We need a removable floor for the electronics bay of a racing quadcopter, 3,000 a year. It also holds the moulded propeller guard up against the frame; when the guard snags a gate, it may pull down with 102 N at one boss.

Origin at the rotor centre, x aft, z = 0 at the guard's underside. The guard's bosses end at z = 1.5, with M3 threads behind them at (-28, 0), (0, ±34) and (36, 0). Two M2 threads sit at (-67, ±4). The guard's inner walls are circles of 41.9 mm radius about (±45, ±45), and the cover should lie between them, flush. A 13 mm square heat sink hangs over the origin, its fins ending 2.1 mm above the bosses' level, and needs air from below. Pupils take the cover off to reach the plugs.

A flat plate is enough, because the bosses give it one level to bear on. I rout it from 1.5 mm phenolic laminate, which fills the recess flush and needs no tool at this volume.

The outline is a hollow-sided diamond. Its arcs have a 42.2 mm radius about the rotors, 0.3 mm clear of the guard's walls. A narrow arm, 5.6 mm wide, runs forward between those walls and widens to 14 mm for the two M2 screws. Four M3 screws clamp it at the bosses. Round a 5.7 mm screw head 102 N shears 3.14 x 5.7 x 1.5 = 27 mm², under 4 MPa.

Three slots of 16 x 3 mm, 5 mm apart, lie under the heat sink. Together they open about 138 mm² and still leave 2 mm bars between them.

The model, in OpenSCAD:

```openscad
/* Bottom cover. */

$fn = 96;
eps = 0.1;

ROTOR_XY = 45;                                  // the rotors stand on a 90 mm square
M2_CLEAR = 2.2;
M3_CLEAR = 3.2;
PLATE_T = 1.5;
FRONT_POST = -28;
REAR_POST = 36;
SIDE_POST = 34;
STANDOFFS = [[FRONT_POST, 0], [0, -SIDE_POST], [REAR_POST, 0], [0, SIDE_POST]];
COVER_R = 42.2;
COVER_SIDE = 39.5;
COVER_TAIL = 41.5;
COVER_SCREWS = [[-67, -4], [-67, 4]];
COVER_VENT = [16, 3];                           // air inlets under the heat sink
COVER_VENT_PITCH = 5;


// What is left of a rectangle outside four circles about the rotors.
module between_rings(radius, x0, x1, y0, y1) {
    difference() {
        translate([x0, y0]) square([x1 - x0, y1 - y0]);
        for (x = [-ROTOR_XY, ROTOR_XY], y = [-ROTOR_XY, ROTOR_XY])
            translate([x, y]) circle(radius, $fn = 360);
    }
}

// The long arm, with its root running 5 mm into the diamond.
module neck() {
    half = ROTOR_XY - COVER_R;
    root = -ROTOR_XY + 5;
    offset(r = 2) offset(delta = -2)            // outer corners
        offset(r = -4) offset(delta = 4)        // inner corners
            polygon([[root, half], [-60, half], [-65, 7], [-70, 7],
                     [-70, -7], [-65, -7], [-60, -half], [root, -half]]);
}

// A hollow-sided diamond whose long arm runs forward between the guard's inner walls.
module cover_outline() {
    intersection() {
        // the front end is rounded beyond the cut, so that it stays square at the neck
        offset(r = 2) offset(delta = -2)
            between_rings(COVER_R, -ROTOR_XY - 5, COVER_TAIL, -COVER_SIDE, COVER_SIDE);
        translate([-ROTOR_XY, -COVER_SIDE - 1])
            square([ROTOR_XY + COVER_TAIL + 1, 2 * COVER_SIDE + 2]);
    }
    neck();
}

module cover_holes() {
    for (p = COVER_SCREWS) translate(p) circle(d = M2_CLEAR);
    for (p = STANDOFFS) translate(p) circle(d = M3_CLEAR);
}

module cover_vents() {
    reach = (COVER_VENT[0] - COVER_VENT[1]) / 2;
    for (i = [-1:1])
        translate([i * COVER_VENT_PITCH, 0])
            hull()
                for (y = [-reach, reach])
                    translate([0, y]) circle(d = COVER_VENT[1]);
}


difference() {
    linear_extrude(PLATE_T) cover_outline();
    translate([0, 0, -eps])
        linear_extrude(PLATE_T + 2 * eps) {
            cover_vents();
            cover_holes();
        }
}
```
